Soil resistance is measured on this point, so its form is fixed: 60°, with a 1.5 cm² base (Ø13.82). Heights are from its tip. A fixed guide nose, Ø9.44, starts at 21 mm and runs parallel to 37 mm; it carries a 1 mm wiper ring at 26.5 mm that must stay covered. The point slides on this nose, 5 mm up and 1 mm down, and must stop against the nose's end at the top. A stem with a Ø4.8 shoulder and 6 mm of M4 thread is screwed in, its shoulder at 16 mm. The shaft behind is Ø12.7. Forces reach 1,112 N along the axis and 700 N sideways, in abrasive wet soil. Quantity: 500 a year.

Grit wears the point, and wear changes the measured area, so it is 420 stainless, turned and tapped with stock left on, then hardened and ground.

The 60° point ends in a Ø0.6 flat, since a sharper tip would soon break. A 1.5 mm land holds the full Ø13.82, and behind it the body drops to the shaft's Ø12.7.

The back is a hollow mantle with a Ø9.5 bore and 1.6 mm of wall, reaching 31 mm from the tip. It overlaps the nose by 10 mm at rest and 9 mm when dropped, which carries side load and keeps the wiper covered. The rim is bevelled to Ø10.9 and scrapes soil off the nose.

The bore's floor lies at 16 mm and meets the nose after 5 mm. A 0.5 mm radius in its corner relieves the hardened steel. The M4 thread is 8 mm deep, 2 mm more than the stem needs.

CAD program (FreeCAD, mm):

```python
"""Cone. 60 degree point, land and hollow mantle."""

import FreeCAD as App
import Part
from FreeCAD import Vector
from math import radians, tan

DRILL_POINT = 118
STEM_THREAD, STEM_CORE = 4, 3.3
ROD_D = 12.7
CONE_D, CONE_ANGLE, CONE_TIP, CONE_LAND = 13.82, 60, 0.6, 1.5
CONE_L, CONE_FLOOR, MANTLE_BORE = 31, 16, 9.5  # the mantle slides over the holder's nose and covers the stroke
RIM_D, RIM_L, RIM_EDGE = 10.9, 2.5, 0.2  # its bevelled rim scrapes the nose
CONE_TAP, CONE_DRILL, CONE_MOUTH, FLOOR_ROUND = 8, 9.5, 0.1, 0.5
POINT_L = (CONE_D - CONE_TIP) / 2 / tan(radians(CONE_ANGLE / 2))


def drill_point(d):
    return d / 2 / tan(radians(DRILL_POINT / 2))


def turned(points):
    """A solid of revolution about Z from (radius, z) points."""
    outline = Part.makePolygon([Vector(r, 0, z) for r, z in points + points[:1]])
    return Part.Face(outline).revolve(Vector(0, 0, 0), Vector(0, 0, 1), 360)


def tapped(thread, core, tap, drill, point, mouth):
    """A countersunk tapped hole, sunk from z = 0."""
    return turned([(0, 0), (thread / 2 + mouth, 0), (thread / 2, -mouth), (thread / 2, -tap), (core / 2, -tap),
                   (core / 2, -drill), (0, -drill - point)])


land_end = POINT_L + CONE_LAND
cone = turned([(0, 0), (CONE_TIP / 2, 0), (CONE_D / 2, POINT_L), (CONE_D / 2, land_end),
               (ROD_D / 2, land_end + (CONE_D - ROD_D) / 2), (ROD_D / 2, CONE_L - RIM_L), (RIM_D / 2, CONE_L),
               (0, CONE_L)])

bore = Part.makeCylinder(MANTLE_BORE / 2, CONE_L - CONE_FLOOR, Vector(0, 0, CONE_FLOOR))
floor_edges = [e for e in bore.Edges if e.CenterOfMass.z < CONE_FLOOR + FLOOR_ROUND]
bore = bore.makeFillet(FLOOR_ROUND, floor_edges)
bevel = Part.makeCone(MANTLE_BORE / 2, MANTLE_BORE / 2 + RIM_EDGE, RIM_EDGE, Vector(0, 0, CONE_L - RIM_EDGE))
cone = cone.cut(bore).cut(bevel)

stem_hole = tapped(STEM_THREAD, STEM_CORE, CONE_TAP, CONE_DRILL, drill_point(STEM_CORE), CONE_MOUTH)
cone = cone.cut(stem_hole.translated(Vector(0, 0, CONE_FLOOR)))  # for the stem

result = cone
Part.show(result)
```
